Each driven wheel of a school robot turns on a fixed 3/16-24 screw (4.76 mm) that stands out from a side rail. We need a piece to hold the wheel's bearing, with its end washers, 11 mm off the rail, and the same piece again between the bearing and the screw's head.

Along the screw, the inner one bears on the flat plastic rail and on a steel washer of 10 mm diameter. The outer one bears on a like washer and on the head, 8.7 mm across. Pupils tighten the screw to about 300 N. Nothing turns on the piece itself. Dry indoor use; 12,000 a year.

A plain bush will do, so I spend the effort on making it quick to mould. ABS on a single core pin needs no slides. The length is the 11 mm gap.

The outside is 11 mm at the wide end and draws in at 1° to the other, where the edge is rounded by 0.6 mm. The bore is 5 mm at its narrow end, a free fit on the screw. That leaves a wall of about 3 mm.

The wide end goes to the rail on the inside and to the screw's head on the outside. The head is the harder case, since it covers only a ring from about 5.2 to 8.7 mm: 300 / 38 = 8 MPa, which ABS bears without a further washer.

The part in build123d (millimetres):

```python
"""Spacer."""

import math
from build123d import *

HOLE = 5  # clearance for the kit's 3/16-24 screws
BEAM_EDGE = 0.6
DRAFT, RIB_DRAFT = 1, 0.5
SPACER_D, SPACER_L = 11, 11
ON_FLOOR = (Align.CENTER, Align.CENTER, Align.MIN)


def slope(height, angle=DRAFT):
    return height * math.tan(math.radians(angle))


def core_pin(d, depth):
    """A moulded hole from z = 0 up to depth, with draft; d is its narrow end."""
    return Solid.make_cone(d / 2 + slope(depth, RIB_DRAFT), d / 2, depth)


def spacer_blank():
    with BuildPart() as blank:
        Cone(SPACER_D / 2, SPACER_D / 2 - slope(SPACER_L), SPACER_L, align=ON_FLOOR)
        fillet(blank.edges().group_by(Axis.Z)[-1], BEAM_EDGE)
    return blank.part


with BuildPart() as spacer:
    add(spacer_blank())
    add(core_pin(HOLE, SPACER_L), mode=Mode.SUBTRACT)

result = spacer.part
```
